We need the piece that holds a folding lifting handle behind the side sheet of a rack chassis. Heights are from the handle's pivot axis, depths from the side sheet's inner face.

- Handle: 6 mm wire. Its two ends lie on the axis, 3.2 mm deep, and reach 56 mm to each side of the middle. Its legs are at ±40 mm, and the grip hangs 24 mm below the axis.
- Side sheet: 1.2 mm steel, with an opening 96 mm wide from 5 to 29 mm below the axis, and notches above it for the legs. It stops the handle at 90 degrees.
- Behind, another wall stands 11 mm deep.

Worst lift: 245 N on the grip, which presses each wire end down with about 550 N. The outside must stay flush. Indoor use; 16,000 a year.

The room is 11 mm deep and the handle must swing freely, so I make a shallow tray 10.3 mm deep overall, 96 mm wide inside. It is 1.2 mm galvanised steel. One section with four bends, open above and below, suits a progressive die at 16,000 a year.

The wire ends pass through slots 6.4 mm high in the side walls. The slots run on through the flanges as notches, so the wire can lie right behind the side sheet. Once the pocket is fixed, that sheet closes the notches and traps the handle without any further part.

Each end's 550 N bears on a 1.2 mm edge: 550 / (1.2 x 6) = 76 MPa. Below the slot the wall is still 26 mm high. Four 3 mm countersunk rivets, two in each 16 mm flange, share the 1,100 N at 275 N each and stay flush outside.

The model, in FreeCAD:

```python
"""Handle pocket.

x runs outward from the chassis's middle, and the side sheet's inner face is at x = SIDE; z = 0 is the handle's pivot axis.
"""

import FreeCAD as App
import Part
from FreeCAD import Vector

WIDTH = 445
TUB = 423
T = 1.2
SIDE = WIDTH / 2 - T
TUB_IN = TUB / 2 - T
WIRE = 6
LIFT_DROP = 24
LIFT_END = 56
POCKET_HALF = 48
LIFT_X = SIDE - WIRE / 2 - 0.2
BIG = 3
BOTH = (-1, 1)

POCKET_RIVETS = [(s * (POCKET_HALF + 9), z) for s in BOTH for z in (-20, 9)]

FLOOR = TUB_IN + 0.7  # the pocket floor's back, 0.7 mm short of the wall behind

half = [
    (FLOOR + T, POCKET_HALF),
    (SIDE, POCKET_HALF),
    (SIDE, POCKET_HALF + 16),
    (SIDE - T, POCKET_HALF + 16),
    (SIDE - T, POCKET_HALF + T),
    (FLOOR, POCKET_HALF + T),
]

outline = half + [(x, -y) for x, y in half[::-1]]
points = [Vector(x, y, -LIFT_DROP - 5) for x, y in outline + outline[:1]]
pocket = Part.Face(Part.makePolygon(points)).extrude(Vector(0, 0, LIFT_DROP + 5 + 15))


def bend_edges(shape):
    """The upright edges at the pocket's walls."""
    return [
        e
        for e in shape.Edges
        if abs(e.tangentAt(e.FirstParameter).z) > 0.99 and abs(e.CenterOfMass.y) < POCKET_HALF + 2 * T
    ]


# bends: inside radius T, outside radius 2 * T
inside = [e for e in bend_edges(pocket) if FLOOR + 0.1 < e.CenterOfMass.x < SIDE - 0.1]
pocket = pocket.makeFillet(T, inside)
outside = [e for e in bend_edges(pocket) if not FLOOR + 0.1 < e.CenterOfMass.x < SIDE - 0.1]
pocket = pocket.makeFillet(2 * T, outside)

# seats for the handle's ends
seat_x = LIFT_X - WIRE / 2 - 0.2
seat_length = LIFT_END - POCKET_HALF + 2
seat_height = WIRE + 0.4
seats = [
    Part.makeBox(
        SIDE - seat_x,
        seat_length,
        seat_height,
        Vector(seat_x, s * (POCKET_HALF + LIFT_END) / 2 - seat_length / 2, -seat_height / 2),
    )
    for s in BOTH
]

rivet_holes = [
    Part.makeCylinder((BIG + 0.2) / 2, 4, Vector(WIDTH / 2, y, z), Vector(-1, 0, 0))
    for y, z in POCKET_RIVETS
]

for tool in seats + rivet_holes:
    pocket = pocket.cut(tool)

result = pocket
Part.show(result)
```
